Each side of a driverless truck carries a small obstacle scanner on a sheet bracket, and this part joins that bracket to the frame's vertical steel side wall. Taking the centre of the wall's 30 mm cable hole as datum, the bracket is held by two M8 x 12 screws through its 3 mm back, 48 apart on a level line 14 below. The hole's rubber grommet is 33 across and must stay free. From 18 above the datum upward hangs the truck's plastic cover, its outside 9 mm from the wall, and the flat bracket has to rise past it without touching. Scanner, bracket and guard weigh about 1 kg and get knocked now and then. 1000 a year.

This is a spacer with threads. The cover stands 9 mm off the wall, so a 12 mm plate puts the bracket 3 mm clear of it. The same thickness takes the 9 mm of M8 screw that comes through the bracket, so no nuts are needed behind the wall.

I cut it by laser from S355, tap two M8 holes and weld it to the wall. It is 74 wide and 48 high. Its upper edge lies 10 above the cable hole's centre, which keeps it 8 below the cover's hem.

The cable hole falls inside that outline, so a slot 36 wide runs round it and opens at the top. Its round end is concentric with the hole and clears the grommet by 1.5 mm. Nearly 6 mm of steel remains between slot and thread. Tumbling takes off the sharp edges.

CAD program (CadQuery, mm):

```python
"""Scanner pad.

The origin lies on the wall, midway between the screws and 14 below the cable hole's centre. Y is up and Z points away from the wall.
"""

import cadquery as cq

PLATE = 12
PAD_Z = 138
PAD_SCREWS = 48
CRANK_PIN = (75, 152)
REAMER_WAY = 30  # the wall's cable hole; its centre is at the height CRANK_PIN[1], and the pad's at PAD_Z


result = (
    cq.Workplane("XY")
    .box(74, 48, PLATE, centered=(True, True, False))
    .edges("|Z")
    .fillet(4)
    .faces(">Z")
    .workplane(origin=(0, 0, 0))
    .pushPoints([(0, CRANK_PIN[1] - PAD_Z + 10)])  # round the grommet
    .slot2D(20 + REAMER_WAY + 6, REAMER_WAY + 6, 90)
    .cutThruAll()
    .pushPoints([(-PAD_SCREWS / 2, 0), (PAD_SCREWS / 2, 0)])
    .hole(8)
)
```
